Dirty water must not slip past a lift-out filter in a pool robot. The filter hangs in a deck window of 58.7 by 256.9 mm, and its flange comes to rest 3 mm above the deck. The flange reaches 5 mm beyond the filter's walls along the sides and 10 mm at the ends. Suction pulls the filter down with about 40 N, and half of that is needed to seat its inlet below. The seal must stay put when the filter is lifted out, and must survive chlorinated water. Two per machine make 40,000 a year.

Only about 20 N is free to squeeze this seal, round a path of some 640 mm, so softness decides the material. EPDM sponge that needs 7 kPa for a quarter of its thickness fits. The ring is about 4.7 mm wide and has 3,000 mm², which gives 21 N. Solid rubber would hold the filter up and leave its inlet unseated.

The sponge is 4 mm thick, so the 3 mm gap squeezes it by that quarter. Its inner edge follows the window, and its outer edge ends under the side flanges. An adhesive back keeps it on the deck when the filter comes out.

A flat ring of one thickness needs only a steel-rule die and a sheet of sponge.

The part in CadQuery (millimetres):

```python
"""Filter gasket. Soft self-adhesive EPDM sponge, 7 kPa at a quarter, stuck round a window of the pump deck."""

import math
import cadquery as cq

WALL = 3
DRAFT = 1
PLAY = 0.3  # running clearance of moulded pieces
TUB_TOP = 140
PUMP_DECK_Z = (TUB_TOP, TUB_TOP + WALL)
FILTER_Z, FILTER_X, FILTER_L, FILTER_WALL = (31, 148), (63, 101), 252, 2
FILTER_LEAN = 9
FILTER_R = 5
FILTER_FLANGE, FILTER_GASKET_T, FILTER_GASKET_R = (5, 10), 4, 9  # along the sides and at the ends; 20 of the suction's 40 N squeeze the gasket by a quarter, and the rest seat the filter's inlet


def tan(degrees):
    return math.tan(math.radians(degrees))


rise = FILTER_Z[1] - FILTER_WALL - FILTER_Z[0]
inner, outer = FILTER_X[0] - rise * tan(DRAFT), FILTER_X[1] + rise * tan(FILTER_LEAN)
length, width = outer - inner, FILTER_L + 2 * rise * tan(DRAFT)

low = PUMP_DECK_Z[1]


def block(by, radius):
    """The basket's outline grown by a distance, with rounded corners, as thick as the gasket."""
    return (
        cq.Workplane("XY", origin=((inner + outer) / 2, 0, low))
        .rect(length + 2 * by, width + 2 * by)
        .extrude(FILTER_GASKET_T)
        .edges("|Z")
        .fillet(radius)
    )


result = block(FILTER_FLANGE[0], FILTER_GASKET_R).cut(block(PLAY, FILTER_R))
```
